The round base cover of an indoor robot comes off as a front and a back piece. Something must keep their edges flush at the two side seams and still let the back piece slide away to the rear.
- Cover outside: radius 277 mm at height 65, leaning inward 10.5° as it rises; wall 3 mm.
- Seam: an upright plane 85 mm behind the centre, with a 0.4 mm gap.
- The part stays with the front piece, which slides off forward over sensors that reach a height of 82 mm.
- The cover's inside begins to round over at height 196.
- A hand or shin may press on the seam with 50 N.
- Needed: 160 a year, two for each robot.

A strip that lies against the inside of both pieces does half the job. It is bonded to the front piece, and the back piece slides over its free half. So the back piece's edge can't be pushed in behind the front's. The other way a plain strip holds nothing: a push on the front piece alone takes the strip inward with it and leaves a step, and a back piece that springs outward stands proud. So a screw on each side ties the back piece to the strip's free half. It comes out before the piece slides away.

Its outer face follows the cover's inside, a leaning curve, less 0.1 mm for the glue. Nylon powder printing gives that curve without a tool, in PA12 that can flex.

The strip is 36 mm wide, so about half lies on each side of the seam. It runs from height 85 to 186, above the sensors and below the rounding. The wall is 2.5 mm. If 50 N presses on the free edge, at most 21 mm from the seam, the bending is 1,050 N mm on a section 101 mm high, or about 10 MPa. PA12 bears that easily. 
The screw's M3 heat-set insert sits at mid-height, 10 mm behind the seam. It is 6 mm long and sunk 1 mm, so that the back piece slides over it. The wall is too thin for that, so a boss 9 mm across stands 6.5 mm off the inner face. On the robot's other side the strip's other half is the free one. Each half therefore has a boss, and one strip serves both sides; only the boss behind the seam gets an insert.

If 50 N pushes the front piece in, the screw holds the strip back 10 mm from the seam, which makes 500 N mm. Even if only 20 mm of the strip's height carries that, it is 24 MPa, about half of what PA12 bears.

The back piece's designer is asked for a 4.5 mm hole on each side, at height 135.5 and 10 mm behind the seam, measured along the outside. An M3 x 10 button-head screw with a large washer goes through it and reaches 5 mm into the insert. Its head and washer show outside.

The model, in build123d:

```python
"""Cover tongue. Bonded inside the front cover, across the seam; the back cover slides over it and is screwed to it. It is drawn on +x."""

import math
from build123d import *

SUB, CUT = Mode.SUBTRACT, Mode.INTERSECT


def tan(angle):
    return math.tan(math.radians(angle))


WALL, FORMED_WALL = 2.5, 3  # this strip; the vacuum-formed cover
BOND = 0.1
BASE_R, BASE_TOP, BASE_TAPER, BASE_EDGE_R = 277, 208, 10.5, 14
HOLLOW_Y, HOLLOW_R, HOLLOW_BLEND = -243, 520, 70  # the scooped front
COVER_TONGUE_W = 36
COVER_TONGUE_LOW = 85
COVER_TONGUE_TOP = 186
SCREW_Z = (COVER_TONGUE_LOW + COVER_TONGUE_TOP) / 2
SCREW_ANGLES = (-2.2, 2.2)  # degrees: 10 mm to each side of the seam, so that one strip serves left and right
INSERT_D, BOSS_D, BOSS_L = 4, 9, 8  # heat-set insert M3, only in the boss behind the seam
CHASSIS_Z = 65
LINER = FORMED_WALL + BOND  # where pieces bonded inside a formed shell begin


def block(x0, x1, y0, y1, z0, z1):
    return Solid.make_box(abs(x1 - x0), abs(y1 - y0), abs(z1 - z0), Plane((min(x0, x1), min(y0, y1), min(z0, z1))))


def base_plan(inward=0):
    with BuildSketch() as plan:
        Circle(BASE_R - inward)
        with Locations((0, HOLLOW_Y - HOLLOW_R)):
            Circle(HOLLOW_R + inward, mode=SUB)
        fillet(plan.vertices().filter_by(lambda v: v.Y < HOLLOW_Y / 2), HOLLOW_BLEND - inward)
    return plan.sketch


def base_form(wall=0, deeper=0):
    """The cover's outside or, with a wall, its inside, continued so much deeper."""
    with BuildPart() as form:
        plan = base_plan(wall / math.cos(math.radians(BASE_TAPER)) - deeper * tan(BASE_TAPER))
        extrude(Plane.XY.offset(CHASSIS_Z - deeper) * plan, BASE_TOP - CHASSIS_Z - wall + deeper, taper=BASE_TAPER)
        fillet(form.faces().sort_by(Axis.Z)[-1].edges(), BASE_EDGE_R - wall)
    return form.part


def on_cover(angle, z):
    """A place on the cover's outside, z outward; the angle counts from +x."""
    return Rot(0, 0, angle) * Pos(BASE_R - (z - CHASSIS_Z) * tan(BASE_TAPER), 0, z) * Rot(0, 90 - BASE_TAPER, 0)


def peg(place, d, length, start=0):
    """A round bar along the place's z."""
    return Solid.make_cylinder(d / 2, length, Plane(place * Pos(0, 0, start)))


SCREW_SEATS = [on_cover(angle, SCREW_Z) for angle in SCREW_ANGLES]

with BuildPart() as tongue:
    add(block(0, BASE_R, -COVER_TONGUE_W / 2, COVER_TONGUE_W / 2, COVER_TONGUE_LOW, COVER_TONGUE_TOP))
    add(base_form(LINER), mode=CUT)
    add(base_form(LINER + WALL), mode=SUB)
    add([peg(seat, BOSS_D, BOSS_L, -LINER - 1 - BOSS_L) for seat in SCREW_SEATS])  # rooted in the wall, 1 mm under its outer face
    add([peg(seat, INSERT_D, BOSS_L + 6, -LINER - 2 - BOSS_L) for seat in SCREW_SEATS], mode=SUB)

result = tongue.part
```
